Chips and grit collect in the tank of a parts washer, so its submerged pump draws through a foam pad. We need the guard that holds this pad in, keeps fingers out and comes off by hand, without tools, for rinsing. Distances forward count from the rear face of the pump's cover, radii from its level axis.

- **Foam pad:** 39 mm across, 10 mm thick, its front at 16 mm.
- **Cup round the pad:** bore 38 mm, rim 1.8 mm wide at 16 mm, outside radius at most 21 mm.
- **Cover:** 3 mm thick, with two opposite openings right through it, on a line through the axis at 45 degrees to the level, 8.4 mm wide, from radius 21.5 to 24.7 mm. Behind them 15 mm is free outside radius 21 mm.
- **Flow:** 2.8 l/min of water-based cleaner at room temperature.
- **Hand force:** a pinch of 10 N at most.
- **Room:** the tank's floor is 31 mm below the axis, and the lowest fluid level 27 mm above it.

Plan for 20,000 a year.

Clipping on and off by hand calls for springy hooks, so the guard is one moulding in PP, which bends often without cracking and stands the cleaner.

A 2 mm plate, 42 mm across, closes the cup. Nine slots of 1.5 mm at 3.5 mm pitch keep fingers out, and the 2 mm bars between them hold the foam. They open about 377 mm², so 2.8 l/min passes at only 0.12 m/s. The slots stay within about 17 mm of the axis, which leaves a solid border on the cup's rim.

Two hooks, 8 mm wide and 2 mm thick, reach through the cover's openings. Their barbs stand out to a radius of 25.3 mm and catch 0.6 mm behind the edge. Over 16 mm of length, snapping on bends the plastic by 1.5 x 2 x 0.6 / 16² = 0.7%, which PP takes repeatedly. Pinched 10 mm from the plate, each hook needs about 6 x 1,400 x 5.3 x 0.6 / (10² x 38) = 7 N. A 30 degree lead-in lets the guard snap on with a push.

The part in CadQuery (millimetres):

```python
"""Intake grille, drawn with its front up: z runs forward along the pump's axis from the rear face of the cover."""

from math import radians, tan
import cadquery as cq

WALL = 2
ROOT_R = 0.6
FINE_DRAFT = 0.5
FILTER_T = 10
FILTER_Z = 6
CUP_BORE = 38
GRILLE_D, GRILLE_Z, GRILLE_SLOT, GRILLE_PITCH = CUP_BORE + 2 * WALL, FILTER_Z + FILTER_T, 1.5, 3.5
HOOK_R = 24.5
HOOK_W = 8
HOOK_TIP = 3.5
BARB = 0.8
HOOK_PLAY = 0.2


def lean(height, angle):
    return height * tan(radians(angle))


def hook_room(depth):
    """The strip that the grille's two hooks lie in, from its underside down."""
    top, bottom = HOOK_W / 2, HOOK_W / 2 - lean(depth, FINE_DRAFT)
    return (
        cq.Workplane("YZ")
        .polyline([(-top, GRILLE_Z), (top, GRILLE_Z), (bottom, GRILLE_Z - depth), (-bottom, GRILLE_Z - depth)])
        .close()
        .extrude(GRILLE_D, both=True)
    )


root = HOOK_R - lean(GRILLE_Z, FINE_DRAFT)

# hooks with a lead-in of 30 degrees
crest, ledge = HOOK_R + BARB, -HOOK_PLAY / 2
hook = (
    cq.Workplane("XZ")
    .polyline([
        (root, GRILLE_Z), (root - WALL - ROOT_R, GRILLE_Z), (root - WALL, GRILLE_Z - ROOT_R), (HOOK_R - WALL, -HOOK_TIP),
        (crest - lean(HOOK_TIP - 1, 30), -HOOK_TIP), (crest, -1), (crest, ledge), (HOOK_R, ledge),
    ])
    .close()
    .extrude(HOOK_W, both=True)
    .intersect(hook_room(GRILLE_Z + HOOK_TIP))
)

base = cq.Workplane("XY", origin=(0, 0, GRILLE_Z))
grille = base.circle(GRILLE_D / 2).extrude(WALL).union(base.rect(2 * root, HOOK_W).extrude(WALL))
for k in range(-4, 5):
    length = round(2 * ((CUP_BORE / 2 - WALL) ** 2 - (k * GRILLE_PITCH) ** 2) ** 0.5)
    grille = grille.cut(base.center(0, k * GRILLE_PITCH).slot2D(length, GRILLE_SLOT).extrude(WALL))

result = grille.union(hook).union(hook.mirror("YZ"))
```
